Background: in a steering valve, a sleeve holding a ball joint has to be closed at its open end and coupled to the spool. Stations start at the sleeve's end face, positive into the sleeve.

- Sleeve: M20 x 1.5 thread, 13 mm deep, then an 18.5 mm bore; 23.92 mm outside, sliding in a 24 mm bore
- Ball cup's back at +16.5, with a wave washer 0.5 mm thick in front of it that must stay sprung
- Fixed spacer from -5.5 to -9.5, bore 15 mm; it stops the travel after 1.5 mm
- Spool: a 10 mm stem whose end lies at -9.5, drilled 6.5 mm through
- Centring washer, 10.5 mm bore, resting on the spacer's far face at -9.5; the plug must push it
- 2 kN from the ball toward the spacer
- Tightened from the spool's side
- 4,000 pieces a year

One turned piece does four jobs. It is 11SMnPb30 bar, since the loads are low and there is a lot of cutting.

A 4 mm flange, 23.2 mm across, tightens against the sleeve's end and leaves 1.5 mm to the spacer. It is the stop, so the hand's 2 kN goes through the flange into the spacer and misses the spool.

A 14 mm nose passes through the spacer's 15 mm bore and ends level with its far face. There it touches the centring washer and the spool's stem. An M6 thread, 15 mm deep, takes a screw through the spool.

Inside the sleeve, the M20 thread runs from 3 to 10.5 mm, with a 17.6 mm relief before it. The tip ends at 15.8 mm, which leaves the wave washer 0.7 mm of room, so it can take up wear.

Two 2.5 mm holes in the flange, 18 mm apart, take a pin spanner.

The part in CadQuery (millimetres):

```python
"""Adjuster plug. Tightened on the sleeve's end to 30 Nm by a pin spanner, with thread lock; the wave washer takes up the ball's wear. Its flange stops on the spacer.
Z = 0 in the middle of the spacer; the sleeve's end face, where the stations start, is at Z = 7.5."""

from math import radians, tan
import cadquery as cq

VALVE_TRAVEL = 1.5
M6 = (6, 1)
M20 = (20, 1.5)
BALL_AT = -80
FLANGE_AT = -115
BALL_Z = BALL_AT - FLANGE_AT
SEAT_BACK = 11
SEAT_SPRING = 0.7
SLEEVE_D = 24
SPACER_L = 4
PLUG_FLANGE = 4
PLUG_NOSE = 14
SLEEVE_Z = SPACER_L / 2 + VALVE_TRAVEL + PLUG_FLANGE
PLUG_CORE, PLUG_THREADED, PLUG_HOLE, PLUG_TIP = 17.6, (SLEEVE_Z + 3, SLEEVE_Z + 10.5), (15, 18), BALL_Z - SEAT_BACK - SEAT_SPRING
SPANNER_HOLES = [(2.5, (x, 0, SLEEVE_Z - PLUG_FLANGE), 2.2) for x in (-9, 9)]


def turned(*corners):
    """A round piece about Z, from the (diameter, z) corners of half its section."""
    return cq.Workplane("XZ").polyline([(d / 2, z) for d, z in corners]).close().revolve(360, (0, 0), (0, 1))


def drilled(d, start, depth, angle=140):
    """A blind hole with the drill's point."""
    point = d / 2 / tan(radians(angle / 2))
    return turned((0, 0), (d, 0), (d, depth), (0, depth + point)).translate(start)


def core_d(thread):
    """The tap drill."""
    return round((thread[0] - thread[1]) * 20) / 20


nose, flange = -SPACER_L / 2, SLEEVE_Z - PLUG_FLANGE
relief, thread = PLUG_THREADED
plug = turned(
    (0, nose),
    (PLUG_NOSE - 2 * 0.3, nose), (PLUG_NOSE, nose + 0.3),
    (PLUG_NOSE, flange),
    (SLEEVE_D - 0.8 - 2 * 0.4, flange), (SLEEVE_D - 0.8, flange + 0.4),
    (SLEEVE_D - 0.8, SLEEVE_Z),
    (PLUG_CORE, SLEEVE_Z),
    (PLUG_CORE, relief),
    (M20[0], relief),
    (M20[0], thread),
    (PLUG_CORE, thread + 1.2),
    (PLUG_CORE, PLUG_TIP - 0.4), (PLUG_CORE - 2 * 0.4, PLUG_TIP),
    (0, PLUG_TIP),
)
plug = plug.cut(cq.Workplane("XY", origin=(0, 0, nose)).circle(M6[0] / 2).extrude(PLUG_HOLE[0]))
plug = plug.cut(drilled(core_d(M6), (0, 0, nose), PLUG_HOLE[1]))
for hole in SPANNER_HOLES:
    plug = plug.cut(drilled(*hole, 118))

result = plug
```
